A bicycle brake is bolted through a round frame tube, and this part gives the flat faces of the bolted stack a seat on the tube, once in front and once behind. The tube is 12 to 16 mm in diameter with a cross hole of 6.1 to 6.5 mm for an M6 bolt; on the flat side bears a spacer of 15 mm diameter in front, or a mudguard bracket or 12 mm washer behind. Tightening clamps the stack with up to 8,300 N, the joint stands in rain and salt, and with two per brake we need 400,000 a year.

One shape has to serve every tube, so the saddle is cut to the largest, with a radius of 8 mm. A 16 mm tube then beds fully: 8,300 N over about 117 mm² is 71 MPa. A thinner tube touches only along the middle of the saddle. That is the price of a single part, and the marking of thin tubes should be checked.

The outside is 15 mm, to match the spacer. The part is 4.5 mm high at its edges and 2.3 mm at the bottom of the saddle, which keeps the bolt short. The saddle is 11 mm wide and leaves a flat land 2 mm wide at either side. Without the lands the edges would run out to points, which neither the powder nor the punches would survive.

Pressing and sintering steel powder gives the saddle and the 6.4 mm bolt hole in one stroke, with no machining. Zinc plating protects it, once the pores have been sealed with resin; open pores would hold plating solution, which corrodes the steel under the zinc.

CAD program (CadQuery, mm):

```python
"""Seat washer."""

import cadquery as cq

M6_HOLE = 6.4
SPACER_D = 15
SEAT_H, SEAT_FLOOR, FRAME_TUBE = 4.5, 2.3, 16  # saddles for a frame tube of 12 to 16

tube = (
    cq.Workplane("XZ", origin=(0, 0, SEAT_FLOOR + FRAME_TUBE / 2))
    .circle(FRAME_TUBE / 2)
    .extrude(SPACER_D, both=True)
)

seat = (
    cq.Workplane("XY")
    .circle(SPACER_D / 2)
    .circle(M6_HOLE / 2)
    .extrude(SEAT_H)
    .cut(tube)
)

result = seat
```
